A clock movement sits deep in its case, and the owner has to reach its back to change an AA cell (14.5 by 50.5 mm) and turn a setting wheel. Design the piece that leads the hand from the rear cover to the movement. A dropped cell must not get past it into the case.

Datum: the cover's outer face and the clock's axis.
- The cover is 1 mm thick, with an opening 106 mm square on the axis.
- The movement is 56.4 mm square, on the axis. Its back lies 28.9 mm inside the datum.
- Screw ends stand 42 mm inside, so stay short of that.
- On the cover's outside, a hanging hole begins 71.5 mm above the axis, and rubber feet hold the clock 3 mm off the wall.

The hand needs at least 90 by 90 mm at the mouth. Indoors; 2,000 needed a year.

I make this a tray: a cross cut by laser from 1 mm DC01 steel and folded with eight bends. It is 104 mm square outside, so it drops through the 106 mm opening and centres on its 1 mm bends, and leaves a mouth of 102 mm.

The flanges end 68 mm from the axis, short of the hanging hole. They lap the cover by 15 mm, which is room for spot welds, and stand only 1 mm proud, inside the feet's 3 mm.

The floor's rear face lies 31 mm in, so the movement stands 2.1 mm through it, with its back open to the fingers. The 60 mm window clears the housing by 1.8 mm a side, far less than a cell's diameter.

Each side is 101.5 mm wide, so the corners close to a slit of about 0.35 mm, measured across the corner. Notches at the floor's corners keep the bends from running into each other.

CAD program (OpenSCAD, mm):

```openscad
// Well. Its four flanges bear on the cover's outside, z = 0.

$fn = 96;
eps = 0.01;

sheet = 1;
well_w = 104;
well_depth = 32;
well_flange = 16;
well_bend = 1;
well_corner = 3;
well_side = well_w - 2 * sheet - 0.5;  // its corners close to a slit
well_relief = 2.5;
movement_window = 60;
movement_window_r = 4;

x = well_w / 2;
tip = well_w / 2 + well_flange;
bend_outer = well_bend + sheet;

function arc(centre, r, from, to, steps = $fn / 4) =
    [for (i = [0:steps])
        let (a = from + (to - from) * i / steps)
        centre + r * [cos(a), sin(a)]];

module rounded_rect(size, r) {
    offset(r = r)
        square([size[0] - 2 * r, size[1] - 2 * r], center = true);
}

module strip_profile() {
    floor_bend = [x - bend_outer, well_depth - bend_outer];
    flange_bend = [x + well_bend, well_bend];
    half = concat(
        arc(floor_bend, bend_outer, 90, 0),
        arc(flange_bend, well_bend, 180, 270),
        [[tip + eps, 0], [tip + eps, -sheet]],
        arc(flange_bend, bend_outer, 270, 180),
        arc(floor_bend, well_bend, 0, 90)
    );
    polygon(concat(
        half,
        [for (i = [len(half) - 1:-1:0]) [-half[i][0], half[i][1]]]
    ));
}

// runs along x; the plan outline trims it and rounds the flange corners
module folded_strip() {
    intersection() {
        rotate([90, 0, 0])
            linear_extrude(well_side + 2 * eps, center = true)
                strip_profile();
        translate([0, 0, -sheet - eps])
            linear_extrude(well_depth + sheet + 2 * eps)
                rounded_rect([2 * tip, well_side], well_corner);
    }
}

// the crossing strip stops where the -x bend begins
module bend_clearance() {
    translate([-x, -tip, well_depth - bend_outer])
        cube([bend_outer, 2 * tip, 2 * bend_outer]);
}

module reliefs() {
    for (sx = [-1, 1], sy = [-1, 1])
        translate([sx * well_w / 2, sy * well_w / 2, well_depth])
            cube(2 * well_relief, center = true);
}

module window() {
    linear_extrude(well_depth + eps)
        rounded_rect([movement_window, movement_window], movement_window_r);
}

difference() {
    union() {
        folded_strip();
        difference() {
            rotate([0, 0, 90]) folded_strip();
            bend_clearance();
        }
    }
    reliefs();
    window();
}
```
